Please design the blade for the rotors that turn clockwise, seen from above. Two blades make a rotor and two such rotors fly on each craft, so we need 1,200,000 a year.

The blade hangs on a fixed 2.5 mm pin, 6 mm from the rotor axis, in a gap 2.1 mm high. It must swing about 120° to either side and fling itself out when the rotor starts. A central post, 4.2 mm across, stands on the rotor axis. The craft's body comes within 62 mm of that axis.

At 7,500 rpm each blade should lift 0.2 N, and the two together may take no more than 4.5 mN m. Beginners will fly it into walls, furniture and fingers. It must bend rather than shatter, and have no sharp edges. Keep it light, because its own pull loads the pin.

Polypropylene bends without breaking and is lighter than water, so it suits both the crashes and the pull on the pin. The blade is moulded and gated at the eye, where it is thickest, so that the melt runs toward the thin tip.

It reaches 49.5 mm from the pin, which puts the tip 55.5 mm from the rotor axis and 6.5 mm clear of the body. Seen from above, the blade is widest near the root, at 14 mm, and narrows to about 7 mm at the tip. The pitch falls from 18° to 10°, because the tip moves faster. The nose is round, the trailing edge is 0.3 mm thick and the tip corners have a 2 mm radius.

The eye is 6.8 mm across and 1.8 mm thick, with a 2.75 mm hole, so it turns freely and clears the central post by 0.5 mm. With about 0.46 g centred 28 mm out, the pull is 8 N, or 1.1 MPa beside the hole.

CAD program (build123d, mm):

```python
"""Blade B turns clockwise, seen from above, and is the mirror image of blade A.

The origin is on the pin's axis, 6 mm from the rotor axis, at mid-height of the eye; X runs to the tip and Z up.
"""

import math
from functools import cache
from build123d import *

DRAFT = 1.0
PIVOT_D = 2.5
EYE_D = 6.8
EYE_T = 1.8
EYE_FLAT = (9, 2.8)
BLADE = [(2.5, 2.1, -2.1, 0, 1.4, 0), (6.5, 4, -4.2, 7, 1.35, 0.15), (10.5, 6, -6.5, 15, 1.2, 0.5), (14.5, 6.8, -7.3, 18, 1.15, 0.75),
         (18.5, 6.6, -7, 18, 1.1, 0.8), (50.5, 3.5, -3.6, 10, 1, 0.4)]
BLADE_STEP = 4
BLADE_L, BLADE_EDGE, BLADE_TIP_R = 49.5, 0.3, 2
AEROFOIL = [(0.08, 0.66), (0.25, 0.87), (0.65, 1), (0.88, 0.9), (0.97, 0.56)]
CUT = Mode.SUBTRACT


def slope(degrees):
    return math.tan(math.radians(degrees))


def outline(corners, inset=0.0):
    """A closed wire through corners (x, y) or (x, y, radius), moved in by inset."""
    if sum(a[0] * b[1] - b[0] * a[1] for a, b in zip(corners, [*corners[1:], corners[0]])) < 0:
        corners = corners[::-1]
    points, turns = [Vector(*c[:2]) for c in corners], []
    for k, corner in enumerate(corners):
        come, go = (points[k] - points[k - 1]).normalized(), (points[(k + 1) % len(points)] - points[k]).normalized()
        angle = math.atan2(come.cross(go).Z, come.dot(go))
        inward = Vector(0, 0, 1).cross(come + go).normalized()
        tip = points[k] + inward * (inset / math.cos(angle / 2))
        if len(corner) > 2 and corner[2]:
            radius = max(corner[2] - inset * math.copysign(1, angle), 0.15)
            run, sag = radius * math.tan(abs(angle) / 2), radius * (1 / math.cos(angle / 2) - 1)
            turns.append([tip - come * run, tip + inward * math.copysign(sag, angle), tip + go * run])
        else:
            turns.append([tip])
    edges = []
    for turn, following in zip(turns, [*turns[1:], turns[0]]):
        if len(turn) > 1:
            edges.append(Edge.make_three_point_arc(*turn))
        edges.append(Edge.make_line(turn[-1], following[0]))
    return Wire(edges)


class Drafted(BasePartObject):
    """An outline at z0 that draws in toward z1; edge rounds its far rim."""

    def __init__(self, corners, z0, z1, draft=DRAFT, inset=0.0, edge=0.0, mode=Mode.ADD):
        far = Pos(Z=z1) * outline(corners, inset + slope(draft) * abs(z1 - z0))
        solid = Solid.make_loft([Pos(Z=z0) * outline(corners, inset), far], ruled=True)
        if edge:
            solid = solid.fillet(edge, solid.faces().sort_by(Axis.Z)[-1 if z1 > z0 else 0].edges())
        super().__init__(part=solid, mode=mode)


def handed(part, hand):
    if hand > 0:
        return part
    with BuildPart() as other:
        add(mirror(part, Plane.XZ, mode=Mode.PRIVATE))
    return other.part


def camber_line(row, share):
    """A point of the blade's mean line, from the trailing edge (0) to the leading edge (1)."""
    x, lead, trail, pitch, _, camber = row
    y = trail + (lead - trail) * share
    return Vector(x, y, (y - (lead + trail) / 2) * slope(pitch) + camber * (4 * share * (1 - share) - 0.5))


def blade_section(row):
    thicknesses = [(0, BLADE_EDGE), *((share, row[4] * full) for share, full in AEROFOIL)]
    upper, lower = ([camber_line(row, share) + Vector(0, 0, side * thickness / 2) for share, thickness in thicknesses] for side in (1, -1))
    runs = [math.sqrt(1 - share) for share, _ in thicknesses]
    skin = Edge.make_spline([*upper, camber_line(row, 1), *reversed(lower)], parameters=[*(-run for run in runs), 0, *reversed(runs)])
    return Wire([skin, Edge.make_line(lower[0], upper[0])])


def blade_rows():
    """The table of the blade, filled in at even steps."""
    for a, b in zip(BLADE, BLADE[1:]):
        count = round((b[0] - a[0]) / BLADE_STEP)
        yield from (tuple(u + (v - u) * k / count for u, v in zip(a, b)) for k in range(count))
    yield BLADE[-1]


@cache
def make_blade_a():
    """Turns anticlockwise, seen from above."""
    _, lead, trail, *_ = BLADE[-1]
    with BuildPart() as blade:
        add(Solid.make_loft([blade_section(row) for row in blade_rows()]))
        Drafted([(-5, -12), (BLADE_L, trail - 0.15, BLADE_TIP_R), (BLADE_L, lead + 0.15, BLADE_TIP_R), (-5, 12)], -5, 5, 0, mode=Mode.INTERSECT)
        with BuildSketch() as flat:
            Ellipse(*EYE_FLAT)
            split(bisect_by=Plane.YZ)
        extrude(amount=EYE_T, both=True, mode=CUT)
        extrude(flat.sketch, amount=EYE_T / 2, both=True)
        Cylinder(EYE_D / 2, EYE_T)
        Hole((PIVOT_D + 0.25) / 2)
    return blade.part


result = handed(make_blade_a(), -1)
```
